In each long finger of a prosthetic hand, a rod makes the fingertip bend as the knuckle closes. Three per hand, so 300 a year.

It joins two ø2.5 hardened dowel pins, 38.5 mm apart. Both pins turn in bushes in the neighbouring parts, so they must be fast in the rod. Take the lower pin as datum, z towards the upper one, y towards the back of the hand.

The lower pin sits in a slot 1.8 mm wide, the upper one in a slot 2.0 mm wide. Between them the rod swings inside a tube of 10 mm bore. With the finger open, the spring coil round its middle hinge lies beside the rod: it is then about ø5.4, with its centre at y 4.07, z 33.4.

A push on the fingertip pulls the rod with up to 330 N. A small spring with a hook of 0.5 mm wire also pulls on it, with 2 to 5.5 N, at y 1.8, z -4.7. The joint is greased but not sealed.

The rod is flat and works in tension, so it is laser cut from 1.5 mm 304 sheet. That leaves 0.15 mm on each side in the tighter slot. 304 also stands damp, as the joint has no seal.

The eyes have a 2.3 mm radius. They are drilled and reamed to 2.48 mm after cutting, to grip the 2.5 mm pins. The metal beside a hole is the weakest place: 330 N / (2.12 × 1.5 mm) = 104 MPa, about half of the sheet's yield. The waist is 2.4 mm wide, to pass the coil at the middle hinge with just under 0.2 mm to spare, and sees 92 MPa. It blends into the eyes with 2 mm radii.

A short tail beyond the lower eye carries a 1.1 mm hole for the spring's hook, so no extra bracket is needed.

The part in CadQuery (millimetres):

```python
"""Coupling rod."""

import math
import cadquery as cq

PIN_D = 2.5
TIGHT = -0.02
PIN_SEAT_D = PIN_D + TIGHT
ROD_L, ROD_T, ROD_W, ROD_EYE_R = 38.5, 1.5, 2.4, 2.3
TAIL_R, TAIL_ANGLE, TAIL_EYE_R, TAIL_HOLE = 5, -159, 1.2, 1.1  # the knuckle spring takes up the drive's play by a tail on the rod


def polar(r, angle):
    """(y, z) at an angle from the rod's axis toward the palm."""
    return -r * math.sin(math.radians(angle)), r * math.cos(math.radians(angle))


TAIL = polar(TAIL_R, TAIL_ANGLE)


def outline(plane, lobes):
    """A wire bounded, anticlockwise, by tangents from lobe to lobe: (u, v, r) is a circle, hollow if r < 0."""
    runs = []
    for (u, v, r), (p, q, s) in zip(lobes, lobes[1:] + lobes[:1]):
        t = math.atan2(q - v, p - u) - math.asin((s - r) / math.hypot(p - u, q - v))
        runs.append(((u + r * math.sin(t), v - r * math.cos(t)), (p + s * math.sin(t), q - s * math.cos(t)), t))
    wire = cq.Workplane(plane).moveTo(*runs[-1][1])
    for (u, v, r), before, after in zip(lobes, runs[-1:] + runs, runs):
        t = before[2] + math.copysign((math.copysign(1, r) * (after[2] - before[2])) % math.tau, r) / 2
        wire = wire.threePointArc((u + r * math.sin(t), v - r * math.cos(t)), after[0]).lineTo(*after[1])
    return wire.close()


def cross_hole(points, d):
    return cq.Workplane("YZ").pushPoints(points).circle(d / 2).extrude(ROD_T, both=True)


def bone(length, eye, waist, blend):
    """A link's outline along z: two eyes and a waist, blended."""
    y = waist / 2 + blend
    z = math.sqrt((eye + blend) ** 2 - y**2) + 0.05
    return outline("YZ", [(0, 0, eye), (y, z, -blend), (y, length - z, -blend), (0, length, eye), (-y, length - z, -blend), (-y, z, -blend)])


length = ROD_L

rod = bone(length, ROD_EYE_R, ROD_W, 2).extrude(ROD_T / 2, both=True)
tail = outline("YZ", [(0, 0, ROD_EYE_R), (*TAIL, TAIL_EYE_R)]).extrude(ROD_T / 2, both=True)

result = (
    rod.union(tail)
    .cut(cross_hole([TAIL], TAIL_HOLE))
    .cut(cross_hole([(0, 0), (0, length)], PIN_SEAT_D))
)
```
